A small classroom robot carries two 18650 cells (18.4 mm across, 65 to 67 mm long, with a button 6.6 mm across and 1.2 mm high) under its chassis. Datum: x across, y rearward, z up from the table; chassis underside at z = 25.
- Held from above by 2 mm self-tapping screws, 7 mm deep in the box, at (±19.3, -33.2) and (±17.5, 39.5).
- Closed below at z = 1.8 by a cover that slides 3 mm forward to hook in, then takes M2 screws at (±17.5, 39.5), opened at every charge.
- Contact plates 16 x 16.5 x 0.4 mm with 4 mm tags: plus with a dimple, 1.4 mm high with the plate, minus with a 2.5 N/mm spring, 9 mm high when free, working at 5 mm.
- Protection board 48 x 20 x 2.4 mm above the cells.
- Wires 2.3 mm across; the pack's two rise through a slot in the chassis at |x| < 3, y = 25 to 39.
- A reversed cell makes no contact; wires stay apart from cells; a finger gets cells out.
- Leg servos with their caps begin at |x| = 22.8; a housing fills |x| < 13.2 from y = 39.3.
- Carries the resting robot, 8 N.
- 20 a year.

Twenty boxes a year don't pay for a mould, so this is printed in PLA, on its top with the open side up.

The cells lie side by side, 0.8 mm apart, which keeps the box 43 mm wide with 2.1 mm walls. A 1.2 mm ceiling parts them from the protection board and the wires, which lie in a 3 mm recess and channels above it. Over each spring it is open by 12.6 x 4.6 mm, and over each button by 7.4 x 1.3 mm, where the wire is joined to that pole of the cell anyway. The can, which is minus, ends 0.6 mm short of the opening over its button. The contacts drop into slots from above, and their tags bend over that ceiling.

At each plus end, shoulders leave a 7.4 mm way for the 6.6 mm button and stand 0.6 mm proud of the dimple. The flat end of a reversed cell stops on them. Each spring presses on a 65 mm cell with 2.5 x 4 = 10 N, and the wall behind each plate is 3.3 mm thick.

A 20 mm notch in each side lets a finger behind the cell; its front edge is undercut at 45° for the cover's hook. An 8 mm column at each rear corner takes a chassis screw from above and a brass insert from below, because plastic threads would wear out.

The model, in build123d:

```python
"""Battery box."""

from functools import cache
from build123d import *

PILOT = 1.5
PLAY = 0.3  # clearance round the contacts and wires
STOUT = 2.3
BELLY = 25.0
BOX_X, BOX_Y, BOX_CORNER, BOX_WALL, COVER = 21.5, 39.0, 5.0, 2.1, 1.8
CELL_D, CELL_LENGTH, CELL_X, CELL_Z = 18.4, 65.0, 9.6, 11.4  # 18650 cells
CONTACT_SIZE, CONTACT_PLATE, CONTACT_TAG, DIMPLE = (16.0, 16.5), 0.4, (4.0, 6.0), 1.4
SHOULDER, BUTTON_WAY = 2.0, 7.4  # stands 0.6 proud of the dimple
SPRING_FITTED = 5.0
SPRING_WIRE = 0.8
SPRING_FOOT = 5.5
CONTACT_Y = (SPRING_FITTED + CELL_LENGTH + DIMPLE) / 2
CELL_CEILING, WIRING_Z = 20.8, 22.0  # the wall between the cells and the wiring, open over the springs and buttons
EAR, EAR_AT = 8.0, (17.5, 39.5)  # a column at each rear corner of the box
COVER_SCREWS = [(side * EAR_AT[0], EAR_AT[1]) for side in (-1, 1)]
INSERT = 3.0
INSERT_LENGTH = 4.0
BOX_SCREWS = [(-19.3, -33.2), (19.3, -33.2), *COVER_SCREWS]
NOTCH_Y, NOTCH_TOP, COVER_HOOK = (-20.0, 0.0), 16.2, 3.0  # finger notch in each side of the box, under whose front edge the cover hooks
GUARD_SIZE, SADDLE_Y = (20.0, 48.0), 27.0  # the cells' protection board, and the saddles over the cells' ends
UP = (Align.CENTER, Align.CENTER, Align.MIN)
DOWN = (Align.CENTER, Align.CENTER, Align.MAX)


def level(z, up=1):
    return Plane((0, 0, z), (1, 0, 0), (0, 0, up))


def on_level(points, z, up=1):
    return [Plane((x, y, z), (1, 0, 0), (0, 0, up)).location for x, y in points]


def on_side(points, y, way):
    return [Plane((x, y, z), (1, 0, 0), (0, way, 0)).location for x, z in points]


def block(x, y, z, mode=Mode.ADD):
    """A box between the given limits."""
    with Locations((sum(x) / 2, sum(y) / 2, sum(z) / 2)):
        Box(abs(x[1] - x[0]), abs(y[1] - y[0]), abs(z[1] - z[0]), mode=mode)


def bore(places, diameter, depth, mouth=0.0):
    """Holes that go in at each place, with a 90 degree mouth of that width a side."""
    with Locations(*places):
        Cylinder(diameter / 2, depth, align=DOWN, mode=Mode.SUBTRACT)
        if mouth:
            Cone(diameter / 2, diameter / 2 + mouth, mouth, align=DOWN, mode=Mode.SUBTRACT)


def box_outline():
    with BuildSketch() as outline:
        Rectangle(2 * BOX_X, 2 * BOX_Y)
        chamfer(outline.vertices().group_by(Axis.Y)[0], BOX_CORNER)
        with Locations(*COVER_SCREWS):
            Rectangle(EAR, EAR)
        chamfer(outline.vertices().group_by(Axis.Y)[-1], 1.5)
    return outline.sketch


def notch_outline(rear, top):
    """In y and z: a finger notch, whose front edge is undercut at 45 degrees."""
    front = NOTCH_Y[0] - COVER_HOOK
    with BuildSketch() as outline:
        Polygon((NOTCH_Y[0], COVER), (rear, COVER), (rear, top), (front, top), (front, COVER + COVER_HOOK), align=None)
        chamfer(outline.vertices().group_by(Axis.Y)[-1], 2.0)
    return outline.sketch


@cache
def make_battery_box():
    inner, end, ledge = BOX_X - BOX_WALL, CONTACT_Y - SHOULDER, CELL_Z - CONTACT_SIZE[1] / 2
    plate, channel = CONTACT_SIZE[0] / 2 + PLAY / 2, CONTACT_TAG[0] / 2 + 0.6
    with BuildPart() as saddles:
        # Saddles for the cells, and bosses for the front screws
        for x in ((-inner, -12), (-7, 7), (12, inner)):
            for y in (-SADDLE_Y, SADDLE_Y):
                block(x, (y - 1, y + 1), (CELL_Z + 4, CELL_CEILING))
        for side in (-1, 1):
            block((side * 16.2, side * inner), (-end, BOX_SCREWS[0][1] + 2.4), (CELL_Z + 4, CELL_CEILING))
        bore(on_side([(-CELL_X, CELL_Z), (CELL_X, CELL_Z)], BOX_Y, 1), CELL_D + 0.4, 2 * BOX_Y)
    with BuildPart() as box:
        extrude(level(COVER) * box_outline(), BELLY - COVER)
        block((-inner, inner), (-end, end), (COVER, CELL_CEILING), Mode.SUBTRACT)
        add(saddles.part)
        # Each contact drops from above into a slot behind the shoulders, down to a ledge; its tag is bent over the ceiling
        for way in (-1, 1):
            for x, half, reach in ((-way * CELL_X, BUTTON_WAY / 2, SHOULDER), (way * CELL_X, SPRING_FOOT + SPRING_WIRE, SPRING_FITTED + PLAY)):
                slot = way * (CONTACT_Y - CONTACT_PLATE - PLAY)
                block((x - plate, x + plate), (slot, way * CONTACT_Y), (ledge, BELLY), Mode.SUBTRACT)
                block((x - half, x + half), (way * (CONTACT_Y - reach), slot), (COVER, BELLY), Mode.SUBTRACT)
                block((x - channel, x + channel), (way * (GUARD_SIZE[1] / 2 - 2), slot), (WIRING_Z, BELLY), Mode.SUBTRACT)
        # Recess for the protection board, and channels for the link between the cells and for the pack's lead
        with Locations((0, 0, WIRING_Z)):
            Box(GUARD_SIZE[0] + 0.6, GUARD_SIZE[1] + 0.6, BELLY - WIRING_Z, align=UP, mode=Mode.SUBTRACT)
        block((-CELL_X, CELL_X), (-SADDLE_Y - 1.5, SADDLE_Y + 1.5), (WIRING_Z, BELLY), Mode.SUBTRACT)
        block((-STOUT - PLAY, STOUT + PLAY), (0, end - 0.5), (WIRING_Z, BELLY), Mode.SUBTRACT)
        # Through the notches a finger gets behind each cell
        extrude(Plane.YZ * notch_outline(NOTCH_Y[1], NOTCH_TOP), BOX_X, both=True, mode=Mode.SUBTRACT)
        bore(on_level(BOX_SCREWS, BELLY), PILOT, 8)
        bore(on_level(COVER_SCREWS, COVER, -1), INSERT, INSERT_LENGTH + 2)
    return box.part


result = make_battery_box()
```
